A beam clamp has two hooked jaws that swing on one pin like scissors. Each jaw is a pair of cheeks; design the cheek. Datum: pivot centre, x away from the beam's centre line, y up, beam below.

1. Neighbours: pivot journal 21.6 mm at (0, 0); swivelling nut's journal 25.6 mm at (53, -140); spacer ends 11.7 mm, with 24 mm shoulders, at (45, -255) and (118, -243).
2. It hooks under flanges 80 to 320 mm wide and up to 38 mm thick, while the nut's journal moves between 35 and 121 mm from the centre line.
3. With that journal at 121 mm, the cheek stays within 253 mm of the centre line, where a handle turns.
4. Loads per cheek: 7.4 kN from pivot to hook and 7 kN outward from the flange edge; 12 kN at the nut if the clamp is left loose.
5. Mass 1.7 kg at most. Outdoor use.
6. 12,000 a year, four per clamp.

All the interfaces lie in one plane, so a flat profile does the job, and one outline can serve both jaws and both sides. I cut it by laser from 8 mm S355 and powder coat it.

The throat settles the thickness. The plate is 69 mm wide there, and 7.4 kN at 65 mm gives 75 MPa in bending plus 13 MPa direct. The seat's 7.5 mm radius raises that about threefold, to an estimated 260 to 285 MPa. 6 mm plate would reach yield; 10 mm would weigh 1.9 kg.

The throat is 40 mm high, so a 38 mm flange enters with the jaw tilted. It has two rounded seats with a tooth between them. The heel swings out to 249 mm at full opening.

The holes are 22, 26 and 12 mm: 0.4 mm of play for the journals and 0.3 mm for the spacers. The eye keeps 16 mm of plate around the pivot. The whole outline is arcs joined by tangents, which suits the laser and leaves no sharp inside corner.

The part in FreeCAD (millimetres):

```python
"""Side plate."""

import math

import FreeCAD as App
import Part
from FreeCAD import Vector

PLATE_T = 8  # levelled coil plate, EN 10051: within 0.3
EYE = (0, 0, 27)
HEEL = (74, -218, 66)
CHIN = (80, -231, 56)
TIP = (48, -253, 18)
NOSE = (40, -251, 10)
LOWER_SEAT = (57.5, -238, -6.5)
TOOTH = (72, -230, 9)
UPPER_SEAT = (63, -212, -7.5)
KNEE = (27, -164, 18)
OUTLINE = [EYE, HEEL, CHIN, TIP, NOSE, LOWER_SEAT, TOOTH, UPPER_SEAT, KNEE]
NUT_X, NUT_DROP = 53, 140
STAY_AT = [(45, -255), (118, -243)]  # tip and heel
PIVOT_HOLE = 22
NUT_HOLE = 26
STAY_HOLE = 12


def straight_edges():
    """Start and end of the tangent from each arc of the plate's outline to the next."""
    edges = []
    for (ax, ay, a_radius), (bx, by, b_radius) in zip(OUTLINE, OUTLINE[1:] + OUTLINE[:1]):
        run = math.hypot(bx - ax, by - ay)
        angle = math.atan2(by - ay, bx - ax) + math.acos((a_radius - b_radius) / run)
        normal = Vector(math.cos(angle), math.sin(angle), 0)
        edges.append((Vector(ax, ay, 0) + normal * a_radius, Vector(bx, by, 0) + normal * b_radius))
    return edges


def hole(x, y, diameter):
    """Cutter for a hole through the plate."""
    return Part.makeCylinder(diameter / 2, PLATE_T + 2, Vector(x, y, -1))


straights = straight_edges()
outline = []
for (start, end), (onward, _), (x, y, radius) in zip(
    straights, straights[1:] + straights[:1], OUTLINE[1:] + OUTLINE[:1]
):
    centre = Vector(x, y, 0)
    # every arc turns through less than half a circle
    middle = centre + ((end + onward) * 0.5 - centre).normalize() * abs(radius)
    outline.append(Part.LineSegment(start, end).toShape())
    outline.append(Part.Arc(end, middle, onward).toShape())

plate = Part.Face(Part.Wire(outline)).extrude(Vector(0, 0, PLATE_T))
holes = [hole(0, 0, PIVOT_HOLE), hole(NUT_X, -NUT_DROP, NUT_HOLE)]
holes += [hole(x, y, STAY_HOLE) for x, y in STAY_AT]
for cutter in holes:
    plate = plate.cut(cutter)

result = plate
Part.show(result)
```
